- Turned by a hand knob, it draws a slide that tightens a ring round a pipe.
- Positions run from the knob's outer end.
- Knob: 11.2 mm bore, with a 4 mm cross pin at 6 mm.
- Next come a thrust bearing and a washer, both of at least 12 mm bore, and a coil spring of 18 mm inside diameter.
- A fixed block, 11.2 mm bore, fills 94.5 to 118.5 mm. The screw turns in it and may shift 9 mm toward the slide as the spring yields.
- A 1.5 mm washer and a removable collar, 10 mm long, follow the block and keep the screw captive.
- The slide's brass nut, M10 × 1.5, is 24 mm long. Its near face travels from 142.5 to 196.5 mm.
- Pull: 570 N. It must not unwind by itself.
- Wet, down to -30 °C; 30 a year.

Every neighbour slips onto the bar, so the screw has no head: a plain journal, then a smaller thread. The journal is 11.1 mm bar left at its own size. It runs in the 11.2 mm bores of knob and block.

The M10 thread starts at 116 mm, 2.5 mm inside the block. The collar can therefore be two thin nuts locked together on the same thread, tight behind the washer. When the spring yields by 9 mm, the journal fills the block's whole bore.

The thread is 105 mm long and ends at 221 mm. The nut's far face reaches 220.5 mm, so nearly all its turns still hold at full slack.

At 570 N the thread's core sees about 11 MPa. Its lead angle is 3°, well below the friction angle of steel on brass, so it holds itself.

Stainless 303 resists rain and cuts a clean thread. The screw is turned against a tailstock, then cross-drilled and reamed for the knob's pin.

The part in CadQuery (millimetres):

```python
"""Tension screw."""

import cadquery as cq

TENSION_BAR = 11.112
TENSION_JOURNAL = 116
TENSION_THREAD = 105
KNOB_PIN_AT = 6

TENSION_L = TENSION_JOURNAL + TENSION_THREAD
TENSION_PROFILE = [
    (0, TENSION_L),
    (4, TENSION_L),
    (5, TENSION_L - 1),
    (5, TENSION_JOURNAL),
    (TENSION_BAR / 2, TENSION_JOURNAL),
    (TENSION_BAR / 2, 0.6),
    (TENSION_BAR / 2 - 0.6, 0),
    (0, 0),
]


def make_tension_screw():
    screw = cq.Workplane("XZ").polyline(TENSION_PROFILE).close().revolve(360, (0, 0), (0, 1))
    pin_hole = cq.Workplane("YZ", origin=(0, 0, KNOB_PIN_AT)).circle(4 / 2).extrude(TENSION_BAR, both=True)
    return screw.cut(pin_hole)


result = make_tension_screw()
```
